We need the small toothed wheel that guides the chain below a bicycle's sprockets. Two are used in each derailleur cage, so 4,000 a year.

Datum is the wheel's centre, in the chain's middle plane. The chain has 12.7 mm pitch, 7.75 mm rollers and 2.38 mm between its inner plates. The wheel turns on a fixed steel bush, 7.95 mm in diameter and 9.2 mm long, clamped between two flat cage plates that stand 9.2 mm apart. The axes of the two wheels are 46.1 mm apart.

The chain's tension is about 10 N, so a wheel carries at most some 20 N. At 100 turns of the cranks a minute, on a ring of 52 teeth, the chain passes 5,200 teeth a minute. It should run quietly with little oil, in grit and rain.

Ten teeth are the most that fit. Their tips stand 22 mm from the centre, so two wheels 46.1 mm apart clear each other by 2 mm; with eleven teeth they would clash.

At 520 turns a minute the bore slides on the bush at 0.22 m/s, under 20 / (8 x 8.8) = 0.28 MPa. Acetal bears that almost dry and is quiet against the chain, so the wheel is injection-moulded in one piece, without a bearing.

The bore is 8.2 mm, 0.25 mm over the bush, which leaves room for grit and shrinkage. The hub is 8.8 mm wide and so has 0.4 mm of end play between the plates. The teeth are 2.1 mm thick and enter the chain with 0.28 mm to spare. They rise only 1.5 mm above the pitch circle. The hub tapers from the web to both ends, so each half leaves its side of the mould.

The part in OpenSCAD (millimetres):

```openscad
// Pulley.

$fn = 96;

PITCH = 12.7;  // chain 1/2 x 3/32
ROLLER = 7.75;
PULLEY_TEETH = 10;
CAGE_GAP = 9.2;

half = CAGE_GAP / 2 - 0.2;

function polar(r, angle) = r * [cos(angle), sin(angle)];

function pitch_radius(teeth) = PITCH / 2 / sin(180 / teeth);

// A chain wheel's outline, with a roller's seat on x.
module toothed(teeth, height, flank) {
    r = pitch_radius(teeth);
    seat = ROLLER / 2 + 0.08;
    root = r - seat / sin(flank);
    tip = flank - asin(root * sin(flank) / (r + height));
    // where the seat's arc runs into the flank
    end = 90 - flank;
    steps = 32;
    polygon([
        for (k = [0 : teeth - 1])
            let (angle = k * 360 / teeth)
            each [
                polar(r + height, angle - tip),
                for (i = [0 : steps])
                    polar(r, angle) + polar(seat, angle + 180 + end - 2 * end * i / steps),
                polar(r + height, angle + tip)
            ]
    ]);
}

module hub() {
    rotate_extrude()
        polygon([[0, -half], [6.6, -half], [7, -1], [7, 1], [6.6, half], [0, half]]);
}

module bore() {
    cylinder(r = 4.1, h = 2 * (half + 1), center = true);
}

difference() {
    union() {
        linear_extrude(height = 2 * 1.05, center = true)
            toothed(PULLEY_TEETH, 1.5, 34);
        hub();
    }
    bore();
}
```
